This pin joins a circuit breaker's pull bar to the lever that charges the closing spring, and also holds the lever's return spring.

Depths run forward from the front face of the lever's plate.
- Plate: 3 mm thick, with a 12 mm hole that has a 45° countersink to 13.6 mm at the back. Nothing may stand out behind.
- Pull bar: 4 mm thick, from 0.8 to 4.8 mm deep, with a slot 15.1 mm wide that slides on the pin. The closing magnet pulls it with up to 1,400 N.
- Return spring: 9.2 mm outside, 1 mm wire, 14 to 32 N, hooked on square to the pin's axis. It must run clear of the bar and of the front panel, whose back is 14.8 mm deep.
- A 21 mm window in the panel must show the pin's end while the mechanism rests.
- Indoors, -5 to 40 °C. We need 4,000 a year.

Every diameter lies on one axis, so the pin is turned from bar. The 12 mm shank fills the lever's hole and is riveted over into the countersink, flush behind. The model shows it riveted. It is turned with a plain 12 mm shank 3.2 mm long: the countersink takes up 0.1 mm of that, and what still stands out is dressed off. Riveting needs soft steel, and plain C45 is strong enough: 1,400 N × 2.8 mm = 3.9 N m bends the shank with only 23 MPa.

The bar runs on a journal 15 mm in diameter and 5 mm long. Its step over the shank gives a shoulder that seats on the plate while the end is riveted. A hollow anvil must then bear on the journal's front face, round the 12 mm head, because the 3 mm neck would be crushed if the pin stood on its head.

The spring has 10 mm between bar and panel, and is 9.2 mm thick. Its groove is therefore centred 9.8 mm deep, which leaves 0.4 mm on either side; an 8 mm stem sets that distance. The hook's loop is 7.2 mm inside, so neither the stem nor the 12 mm head lets it slip off.

The head ends 2.2 mm behind the panel. It is slotted, and painted red to show in the window.

The model, in FreeCAD:

```python
"""Stroke pin. Riveted flush into the lever's front plate, it runs in the pull bar's foot; the return spring hooks in its neck."""

import FreeCAD as App
import Part
from FreeCAD import Vector

LINK_T = 3
STROKE_HEAD = 12
STROKE_SLOT = (1.2, 1)
STROKE_SHOULDER, STROKE_STEM, STROKE_NECK, STROKE_HEAD_T = 5, (8, 4), (3, 1.6), 2
STROKE_TOP = STROKE_SHOULDER + STROKE_STEM[1] + STROKE_NECK[1] + STROKE_HEAD_T
STROKE_SHANK = 12
STROKE_JOURNAL = 15
RIVET_SINK = STROKE_SHANK + 1.6


def turned(*points):
    """A solid turned about Z from its half section, corners (radius, z)."""
    corners = [Vector(r, 0, z) for r, z in points]
    section = Part.Face(Part.makePolygon(corners + corners[:1]))
    return section.revolve(Vector(0, 0, 0), Vector(0, 0, 1), 360)


def stroke_pin_blank(shank=LINK_T, lead_in=0.3):
    stem_top = STROKE_SHOULDER + STROKE_STEM[1]
    neck_top = stem_top + STROKE_NECK[1]
    sink = (RIVET_SINK - STROKE_SHANK) / 2  # the rivet head's 45 degree cone
    return turned(
        (0, -shank),
        (RIVET_SINK / 2, -shank),
        (STROKE_SHANK / 2, -shank + sink),
        (STROKE_SHANK / 2, 0),
        (STROKE_JOURNAL / 2, 0),
        (STROKE_JOURNAL / 2, STROKE_SHOULDER),
        (STROKE_STEM[0] / 2, STROKE_SHOULDER),
        (STROKE_STEM[0] / 2, stem_top),
        (STROKE_NECK[0] / 2, stem_top),
        (STROKE_NECK[0] / 2, neck_top),
        (STROKE_HEAD / 2, neck_top),
        (STROKE_HEAD / 2, STROKE_TOP - lead_in),
        (STROKE_HEAD / 2 - lead_in, STROKE_TOP),
        (0, STROKE_TOP),
    )


def slotted_stroke_pin(shank=LINK_T):
    width, depth = STROKE_SLOT
    slot = Part.makeBox(2 * STROKE_HEAD, width, depth, Vector(-STROKE_HEAD, -width / 2, STROKE_TOP - depth))
    return stroke_pin_blank(shank).cut(slot)


result = slotted_stroke_pin()
Part.show(result)
```
